Along each side of a machine stand, one member joins the front leg to the rear leg, whose facing sides are 2,020 mm apart; a 150 mm square cross member is welded to its inboard side at mid-length, and the moving bridge can push a leg's top with up to 0.8 kN, 391 mm above the member's axis. Measured from its centre, with x along it, y inboard and z up, it carries air tube clips on M5 screws: six on the outer side at x = ±140, ±420 and ±700, z = 40, and one on top, 950 mm towards the rear, at y = 45. A 6 mm plastic tube crosses the top outer edge on its way between top and side, and 60 members a year are needed, half of them for the left and half for the right.

One member has to serve both sides of the stand, although the top clip always sits towards the rear. I therefore tap the top at both ends, at x = ±950, and keep the six side threads symmetrical about the middle. The same piece then fits left or right with its tapped wall outward, and one top thread stays spare.

It is sawn from 150 mm square hollow section in S235, which matches the cross member and welds to the legs. If one leg's top took the whole push, the moment at the tie would be 800 x 391 = 313 N m. Over a section modulus of about 160 cm³ that is 2 MPa, so strength doesn't set the section.

The wall is 6 mm thick and takes seven turns of an M5 thread, so the clips need no nuts inside the tube. The section's outer corners have a 9 mm radius, and the air tube crosses that without meeting a sharp edge.

The model, in FreeCAD:

```python
"""Side tie. Alike at both ends, so that it fits either side."""

import FreeCAD as App
import Part
from FreeCAD import Vector

LEG_Y = 1085
TUBE = 150
WALL = 6
TUBE_R = 9
SIDE_TIE_L = 2 * LEG_Y - TUBE
CLIP_PITCH, WALL_CLIPS, WALL_CLIP_Z = 280, 6, 40
CORNER_X = 950
CORNER_Y = 45
FRONT = Vector(0, -1, 0)
TOP = Vector(0, 0, 1)
SIDES = (-1, 1)

# Each tap is its mouth and the outward normal of the wall
WALL_TAPS = [
    (Vector((i - (WALL_CLIPS - 1) / 2) * CLIP_PITCH, -TUBE / 2, WALL_CLIP_Z), FRONT)
    for i in range(WALL_CLIPS)
]
CORNER_TAPS = [(Vector(i * CORNER_X, CORNER_Y, TUBE / 2), TOP) for i in SIDES]


def rounded_bar(length, width, height, radius):
    """Bar along X, centred on the origin, with its long edges rounded."""
    bar = Part.makeBox(length, width, height, Vector(-length / 2, -width / 2, -height / 2))
    long_edges = [e for e in bar.Edges if e.BoundBox.XLength > length / 2]
    return bar.makeFillet(radius, long_edges)


def tube_section(width, length):
    """EN 10210 hollow section."""
    outer = rounded_bar(length, width, TUBE, TUBE_R)
    inner = rounded_bar(length, width - 2 * WALL, TUBE - 2 * WALL, TUBE_R - WALL)
    return outer.cut(inner)


length = SIDE_TIE_L
hole = 5
mouths = WALL_TAPS + CORNER_TAPS

tie = tube_section(TUBE, length)
tie = tie.cut([Part.makeCylinder(hole / 2, WALL, mouth, -normal) for mouth, normal in mouths])

result = tie
Part.show(result)
```
